- Holds the fixed shaft of a wheel hub motor down in a half-round seat and stops it from turning.
- The shaft is 16 mm across, with a flat 5.4 mm above its axis. The flat faces up and is 11.8 mm wide.
- Datum: the point on the flat above the middle of the seat's block, with x along the shaft. The seat's block is 30 mm long in x, and its top lies 0.4 mm below the flat.
- Four M6 threads in the block, at x = ±8 and y = ±14, take cap screws tightened to 5 N·m.
- Walls stand at y = ±25. The shaft's 22 mm shoulder meets the block's outer end, and the turning wheel begins 2.5 mm beyond that end. The motor's cables rise from the shaft 0.5 mm beyond the inner end.
- Torque on the shaft: 10 N·m rated, 20 N·m peak, in both directions. The wheel also pushes the shaft up with at most 790 N, 41 mm from the block's middle.
- Indoor use; 2,000 a year.

The cap must press on the flat and never on the block, so its underside is plain and the 0.4 mm gap stays open. I mill it from 6061-T6 plate, as a 30 x 44 mm rectangle with 3 mm corners and four 6.6 mm holes. It covers the block and leaves 3 mm to each wall.

At 5 N·m an M6 screw pulls with about 4.2 kN, so four give 16.7 kN. To turn, the shaft would have to lift the cap on one edge of the flat, 5.9 mm from the axis. That takes 98 N·m, well above 20. The wheel's push tries to tip the shaft about the block's inner end, 15 mm from the middle of the screws. To hold it they need 790 x 56 / 15 = 2.9 kN, well below 16.7.

Thickness follows from bending between the screw rows. Half the load acts at about 11 mm from the screws, which makes 92 N·m at the middle. At 10 mm thick that is 184 MPa, below the alloy's 276 MPa yield. At 8 mm it would be 288 MPa.

CAD program (OpenSCAD, mm):

```openscad
// Clamp cap. Bears on the flat of the motor's shaft.

$fn = 96;

CLEAR_M6 = 6.6;  // ISO 273 clearance hole
CARRIER_W = 30;
CAP_L = 44;
CAP_T = 10;
CAP_R = 3;
CAP_PITCH = [16, 28];
SIDES = [1, -1];
eps = 0.01;

function grid(centre, pitch) =
    [for (i = SIDES, j = SIDES) centre + [i * pitch[0] / 2, j * pitch[1] / 2]];

CAP_SCREWS = grid([0, 0], CAP_PITCH);

module rounded_rectangle(size, r) {
    offset(r = r)
        square([size[0] - 2 * r, size[1] - 2 * r], center = true);
}

// Round holes up through a plate of thickness t.
module holes(d, points, t) {
    for (p = points)
        translate([p[0], p[1], -eps])
            cylinder(d = d, h = t + 2 * eps);
}

module cap() {
    difference() {
        linear_extrude(height = CAP_T)
            rounded_rectangle([CARRIER_W, CAP_L], CAP_R);
        holes(CLEAR_M6, CAP_SCREWS, CAP_T);
    }
}

cap();
```
